The emergency stop of a gas cabinet sits low on its front flap, where people walk past. It must be sunk so that it isn't knocked by accident, yet still work with a flat hand. Design the recess.

- The flap is 2.5 mm coated steel with a 66 mm round opening.
- The button mounts in a 22.3 mm hole and is held by a nut from behind. Its red head is 40 mm across, and its top stands 39 mm above the mounting face.
- It latches after 5 mm of travel, at 40 N. Fingers must reach round the head to release it.
- No gap may be left between recess and flap.
- Behind the flap, the nut of a gauge begins 50 mm above the opening's centre.
- Indoors, 5 to 40 C; wiped clean now and then.
- Quantity: 200 a year, one per cabinet.

The depth follows from the button. With its mounting face 33 mm behind the flap's front, the head stands 6 mm proud. It latches after 5 mm, while it is still 1 mm proud, so a flat hand can finish the stroke before it meets the flap.

The part is a round cup, 30.5 mm deep inside; the flap's 2.5 mm make up the rest. Its inside is 66 mm wide like the opening, so there is no ledge. Round the 40 mm head that leaves 13 mm for fingers. Outside it measures 70 mm, well clear of the gauge's nut.

The rim is welded to the back of the flap, which closes the joint, and both are coated together. DC01 forms well and welds to the flap. The wall is 2 mm, and the inside corner has 6 mm radius, which is easy to wipe. The shared coat is the flap's light grey, though, and the ground behind an emergency stop's red head has to be yellow (ISO 13850). So the whole inside of the recess, floor and wall up to the flap's front, then gets a top coat of yellow two-pack paint. The grey is sanded lightly first, so that the yellow stands wiping. The flap's face is masked, and the 22.3 mm hole is plugged so that a second coat doesn't tighten it.

At 200 a year a spinning mandrel is enough; a pair of drawing dies would not pay. The 22.3 mm hole also centres the blank on the mandrel's pin.

The part in build123d (millimetres):

```python
"""Stop cup. The button seats on its floor at z = 0; its rim is welded to the back of the flap. Its inside is painted yellow."""

from build123d import *

SHEET = 2.5  # thickness of the flap
STOP_CUP_D, STOP_CUP_DEPTH = 66, 33  # the head latches before a flat hand meets the flap
STOP_CUP_WALL, STOP_CUP_CORNER = 2, 6
STOP_HOLE = 22.3


def outline(*corners, plane=Plane.XZ):
    with BuildSketch(plane) as sketch:
        Polygon(*corners, align=None)
    return sketch.sketch


def stepped(z, *steps, bore=0):
    """Half section of a turned piece from z on; each step is a diameter and where it ends."""
    corners = [(bore / 2, z)]
    for d, end in steps:
        corners += [(d / 2, z), (d / 2, end)]
        z = end
    return outline(*corners, (bore / 2, z))


with BuildPart() as cup:
    for wall, mode in ((STOP_CUP_WALL, Mode.ADD), (0, Mode.SUBTRACT)):
        with BuildPart(mode=mode) as side:
            revolve(stepped(-wall, (STOP_CUP_D + 2 * wall, STOP_CUP_DEPTH - SHEET)), Axis.Z)
            fillet(side.edges().group_by(Axis.Z)[0], STOP_CUP_CORNER + wall)
    Hole(STOP_HOLE / 2)

result = cup.part
```
